At 3,000 rpm this shaft takes a belt's pull and turns the cam of a strain wave gear. From the rear face of its rear bearing, the datum, two bearings of 17 x 40 x 12 fill 0 to 12 and 32 to 44 mm ahead, with a loose spacer between. The cam's hub, 14 mm bore and 20 long, starts at 49 mm after another loose spacer. A pulley with a 14 H7 bore, 20 long, starts 12.5 mm behind the datum; between it and the bearing runs a seal for Ø22. Cam and pulley have 5 mm keys and are each held by an M5 screw with a washer. The belt pulls 400 N, 27.5 mm behind the datum, and the torque reaches 2.1 N m. Make 100 a year.

One Ø22 collar, 12.5 mm long, does three jobs: seal track, stop for the bearings and stop for the pulley. The bearings go on from the cam's end, so nothing is pressed over the track. A 20° ramp at the pulley's end eases the seal lip on, but it starts at Ø20.9, where a lip for Ø22 wants less than Ø20. The seal therefore goes on over a fitting sleeve, or its lip may catch on the edge.

The belt bends the shaft most at the rear bearing: 400 × 33.5 mm = 13.4 N m, which gives 28 MPa in Ø17. Between the bearing seats the shaft drops to Ø16.6, so the rear bearing slides freely there on its way to its seat.

Each end stops 0.5 mm short of the part it carries, so that the washers clamp hub and pulley and not the shaft. Keyways are 14 mm long and 3 mm deep.

The material is 42CrMo4, turned, hardened on the seal track and ground between 60° centres, which also open the M5 threads.

The model, in build123d:

```python
"""Input shaft."""

import math
from build123d import *

BREAK = 0.3
EDGE = 0.5
ROOT_R = 0.5
SHAFT_PLAY = 0.02
RAMP_L, RAMP_ANGLE = 2, 20  # the lead-in for O-rings and seal lips
KEY_GRIP = 0.02  # P9 keyways in the shafts
CLAMP_GAP = 0.5
DRILL_POINT = 140
CENTRE_ANGLE = 60
PITCH = {4: 0.7, 5: 0.8, 6: 1, 8: 1.25, 10: 1.5}
TAP_DRILL = {4: 3.3, 5: 4.2, 6: 5, 8: 6.8, 10: 8.5}
DRILL_PAST = 2.5  # pitches of drilled hole under a blind thread
WAVE_HUB_L = 20
BALL_BORE = 17
BALL_W = 12
BALL_GRIP = 0.005  # k5
SPACER_L = 20
CAM_SPACER_L = 5
JOURNAL_RELIEF_D, JOURNAL_LAND = 16.6, 2  # between the two seats
TRACK_D, TRACK_L, TRACK_RAMP = 22, 12.5, 1.5  # the collar: the seal's track, and the shoulder of bearings and pulley
INPUT_END_D = 14
INPUT_END_M, INPUT_END_THREAD, INPUT_CENTRE_D = 5, 13.5, 8.1  # DIN 332-D
KEY_W = 5
KEY_L = 14
KEY_DEPTH = 3
BEARING_STACK = 2 * BALL_W + SPACER_L
PULLEY_W = 30
PULLEY_RECESS = 10
PULLEY_BORE_L = PULLEY_W - PULLEY_RECESS
JOURNAL_END_Z = BEARING_STACK - CLAMP_GAP
CAM_Z = BEARING_STACK + CAM_SPACER_L
INPUT_FRONT_Z = CAM_Z + WAVE_HUB_L - CLAMP_GAP
INPUT_REAR_Z = -TRACK_L - PULLEY_BORE_L + CLAMP_GAP
KEY_STATIONS = (CAM_Z + WAVE_HUB_L / 2, -TRACK_L - PULLEY_BORE_L / 2)


def C(size):
    """A chamfered corner of a turned outline."""
    return "chamfer", size


def R(size):
    """A rounded corner of a turned outline."""
    return "radius", size


def section(corners):
    """Half of a turned piece's section, from its corners: (diameter, z), with C() or R() where the corner is broken."""
    with BuildSketch(Plane.XZ) as half:
        Polygon(*[(d / 2, z) for d, z, *_ in corners], align=None)
        for d, z, (kind, size) in [c for c in corners if len(c) > 2]:
            corner = half.vertices().sort_by_distance((d / 2, z, 0))[0]
            chamfer(corner, size) if kind == "chamfer" else fillet(corner, size)
    return half.sketch


def ring(bore, d, z0, z1, edge=None):
    """The corners of a plain ring."""
    return [(*corner, C(edge)) if edge else corner for corner in ((bore, z0), (d, z0), (d, z1), (bore, z1))]


def ramp(d, z, way, length=RAMP_L, side=-1):
    """The corners of a lead-in, from the face at z along way: in a bore (-1) or on a shaft (1)."""
    return [(d - 2 * side * length * math.tan(math.radians(RAMP_ANGLE)), z), (d, z + way * length)]


def centre_hole(mouth):
    """The room of a 60 degree centre, from z = 0 down."""
    return Solid.revolve(section([(0, 0), (mouth, 0), (0, -mouth / 2 / math.tan(math.radians(CENTRE_ANGLE / 2)))]).face(), 360, Axis.Z)


def point_length(d, point=DRILL_POINT):
    return d / 2 / math.tan(math.radians(point / 2))


def drilled_depth(m, thread):
    return thread + DRILL_PAST * PITCH[m]


def drilled(d, depth, mouth=(), point=DRILL_POINT):
    """The room of a blind hole from z = 0 down, with the drill's point; mouth: the corners of its wider part."""
    corners = [(0, 0), *(mouth or [(d, 0)]), (d, -depth), (0, -depth - point_length(d, point))]
    return Solid.revolve(section(corners).face(), 360, Axis.Z)


def tapped(m, thread):
    return drilled(TAP_DRILL[m], drilled_depth(m, thread), [(m, 0), (m, -thread), (TAP_DRILL[m], -thread)])


def polar(r, angle):
    return r * math.cos(math.radians(angle)), r * math.sin(math.radians(angle))


def facing(z, way=1):
    """The plane across the axis at z, looking toward the output (1) or the input (-1)."""
    return Plane((0, 0, z), x_dir=(1, 0, 0), z_dir=(0, 0, way))


def on_side(d, z, angle=0):
    """The plane that touches a cylinder at that angle, its x along the axis."""
    return Plane((*polar(d / 2, angle), z), x_dir=(0, 0, 1), z_dir=(*polar(1, angle), 0))


CAM_SEAT_D, JOURNAL_D = INPUT_END_D - SHAFT_PLAY, BALL_BORE + BALL_GRIP
INPUT_FRONT = [(CAM_SEAT_D, INPUT_FRONT_Z, C(EDGE)), (CAM_SEAT_D, JOURNAL_END_Z, R(ROOT_R)), (JOURNAL_D, JOURNAL_END_Z, C(EDGE)),
               (JOURNAL_D, 0, R(ROOT_R)), (TRACK_D, 0, C(BREAK))]
INPUT_REAR = [(INPUT_END_D, INPUT_REAR_Z, C(EDGE)), (INPUT_END_D, -TRACK_L, R(BREAK)), *ramp(TRACK_D, -TRACK_L, 1, TRACK_RAMP, 1)]
JOURNAL_RELIEF = (BALL_W + JOURNAL_LAND, BALL_W + SPACER_L - JOURNAL_LAND)

with BuildPart() as shaft:
    revolve(section([(0, INPUT_FRONT_Z)] + INPUT_FRONT + INPUT_REAR[::-1] + [(0, INPUT_REAR_Z)]), Axis.Z)
    revolve(section(ring(JOURNAL_RELIEF_D, BALL_BORE + 1, *JOURNAL_RELIEF)), Axis.Z, mode=Mode.SUBTRACT)
    with Locations(facing(INPUT_FRONT_Z), facing(INPUT_REAR_Z, -1)):
        add(centre_hole(INPUT_CENTRE_D), mode=Mode.SUBTRACT)
        add(tapped(INPUT_END_M, INPUT_END_THREAD), mode=Mode.SUBTRACT)
    with BuildSketch(*[on_side(INPUT_END_D, z) for z in KEY_STATIONS]):
        SlotOverall(KEY_L, KEY_W - KEY_GRIP)
    extrude(amount=-KEY_DEPTH, mode=Mode.SUBTRACT)

result = shaft.part
```
